The outer end of a robot's tubular arm is open and needs closing against dust, drips and fingers. The arm ends in a flat ring face, 56 mm in diameter, with a 38 mm opening 3 mm deep, behind which the tube widens to 44 mm; two 3 mm pins sit in the face, 22.5 mm from the centre, and must be covered too. The end whirls round at up to 720°/s, 0.41 m from the shoulder, so the piece should be light and must not fly off; it is never removed, and 90 are needed a year.

Weight at the end of a fast arm costs torque, and this piece carries nothing, so it is plastic. Ninety a year don't pay for a mould; I turn it from black ABS bar in two set-ups.

A disc of 56 mm covers the whole ring face, pins included. It is 3 mm thick, with its outer edge rounded to 2 mm so that a cloth doesn't catch.

A plug 37.8 mm in diameter centres it in the 38 mm opening and leaves 0.1 mm all round for glue. It is 8 mm long, so it passes the 3 mm ring and is easy to start straight, helped by a bevel at its end. Inside it is hollowed to 32 mm to save weight.

The cap weighs about 10 g. At 720°/s that pulls with 0.010 × 12.6² × 0.41 = 0.65 N, which the glue holds easily.

The part in CadQuery (millimetres):

```python
"""End cap."""

import cadquery as cq

BOND = 0.1
COLLAR_D = 56
LIP_D = 38
CAP_T, CAP_R = 3, 2
CAP_PLUG, CAP_HOLLOW = 8, 32
LEAD_IN = 0.5

CAP_PLUG_D = LIP_D - 2 * BOND

plug = CAP_PLUG_D / 2
cap = (
    cq.Workplane("XZ")
    .polyline([
        (0, 0),
        (CAP_HOLLOW / 2, 0),
        (CAP_HOLLOW / 2, -CAP_PLUG),
        (plug - LEAD_IN, -CAP_PLUG),
        (plug, 2 * LEAD_IN - CAP_PLUG),
        (plug, 0),
        (COLLAR_D / 2, 0),
        (COLLAR_D / 2, CAP_T),
        (0, CAP_T),
    ])
    .close()
    .revolve(360, (0, 0), (0, 1))
    .faces(">Z")
    .edges()
    .fillet(CAP_R)
)

result = cap
```
